Where a servo's lead leaves the case, something has to seal the hole, take the tugs and steady the circuit board's loose end. Heights are from the case's lower seam, depths inward from the end wall's outer face.
- Hole: a notch in the 1.1 mm wall, standing on the seam, 5.8 wide and 3.0 high, sides leaning in by 4°. A tray-shaped cover closes it from below with its 1.1 mm rim; the tray's floor is at −3.1.
- Lead: three 1.2 mm wires side by side at 1.25 pitch, centred 1.5 high.
- Board: 1.0 thick, mid-plane at −0.6, end at depth 2.75, about 10.5 wide there. The lead is soldered on top of it further in.
- The case, 40.7 long, is tilted lead first into a 42 mm opening; whatever sticks out must let it.
- IP42, −10 to 50 °C.
- 100,000 a year.

Sealing, gripping and giving way all ask for rubber, and EPDM stays soft at −10 °C. It is compression moulded, parted at the flange.

The neck is 0.2 mm larger than the notch all round, so closing the cover squeezes it tight. The lead runs in a slot 1.05 mm high, less than its wires even before the squeeze. A flange 8.4 mm wide and 1.5 thick bears on the inside of the wall, and a tug on the lead pulls against that before it reaches the solder.

Behind the flange, two jaws with a 0.8 mm gap grip the 1.0 mm board over a little more than 1 mm. The upper jaw is parted by 5 mm to let the lead through. Outside, the nose is only 1.4 mm long and slopes at 20°. It makes the case 42.1 mm long, so it has to slip under the opening's edge as the case tilts in.

The part in CadQuery (millimetres):

```python
"""Grommet. Its neck lies in the end wall, from y = -wall to 0; z = 0 is the lower seam, where the cover pinches it."""

import cadquery as cq

wall = 1.1
shut_off = 4
seam_low_z = 4.2
lead_in = 0.3
lip_play = 0.1
deck_z = 23.2
deck_t = 1.1
under_deck_z = deck_z - deck_t
motor_l = 18.0
board_t = 1.0
board_top_z = under_deck_z - motor_l
board_z = board_top_z - board_t
wire_pitch = 1.25
notch_w, notch_h = 5.8, 3.0
grommet_flange, grommet_flange_t, grommet_r = 1.3, 1.5, 0.5  # inside the wall
nose_l, nose_angle, nose_flare = 1.4, 20, 0.2  # outside it, sloping down to the lead
jaw_l, jaw_t, jaw_gap, jaw_parting = 1.4, 1.0, 0.8, 5.0  # the grommet's jaws grip the board's free end on each side of the lead
grommet_squeeze, grommet_slot = 0.2, 1.05  # oversize all round and tight on the lead, so the rubber is squeezed by 22 %


def notch_outline(grown=0.0):
    """The lead's notch in the end wall, standing on the lower seam, and `grown` all round."""
    return (
        cq.Sketch()
        .push([(0, notch_h / 2)])
        .trapezoid(notch_w + 2 * grown, notch_h + 2 * grown, 90 - shut_off)
        .reset()
        .vertices(">Y")
        .fillet(grommet_r + grown)
        .reset()
    )


neck_l, flange_w = wall + lip_play, notch_w + 2 * grommet_flange
back, board_mid = neck_l + grommet_flange_t, board_z + board_t / 2 - seam_low_z
jaws_h = jaw_gap + 2 * jaw_t

# Nose, neck and flange
outward = cq.Plane(origin=(0, 0, 0), xDir=(-1, 0, 0), normal=(0, 1, 0))
nose = cq.Workplane(outward).placeSketch(notch_outline(grommet_squeeze)).extrude(nose_l, taper=nose_angle)
neck = cq.Workplane("XZ").placeSketch(notch_outline(grommet_squeeze)).extrude(neck_l)
flange_low_z, flange_top_z = board_mid - jaws_h / 2, notch_h + grommet_flange
flange = (
    cq.Workplane("XZ", origin=(0, -neck_l, (flange_low_z + flange_top_z) / 2))
    .rect(flange_w, flange_top_z - flange_low_z)
    .extrude(grommet_flange_t)
    .edges("|Y")
    .fillet(grommet_r)
)

# Jaws for the board, with a lead-in; the upper one is parted for the lead
jaws_plane = cq.Workplane("XZ", origin=(0, -back, board_mid))
jaws = (
    jaws_plane.rect(flange_w, jaws_h)
    .extrude(jaw_l)
    .edges("|Y")
    .fillet(grommet_r)
    .cut(jaws_plane.rect(flange_w, jaw_gap).extrude(jaw_l))
    .cut(jaws_plane.center(0, jaws_h / 2).rect(jaw_parting, jaws_h).extrude(jaw_l))
)
jaws = (
    jaws.edges("|X and <Y")
    .filter(lambda e: abs(e.Center().z - board_mid) < jaw_gap)
    .chamfer(lead_in)
)

# The lead's slot, flared where the lead is threaded in
slot = (
    cq.Workplane("XZ", origin=(0, nose_l, notch_h / 2))
    .slot2D(2 * wire_pitch + grommet_slot, grommet_slot)
    .extrude(nose_l + back)
)
grommet = neck.union(nose).union(flange).union(jaws).cut(slot)
flare = grommet.faces(">Y").val().innerWires()[0].Edges()
result = grommet.newObject(flare).chamfer(nose_flare)
```
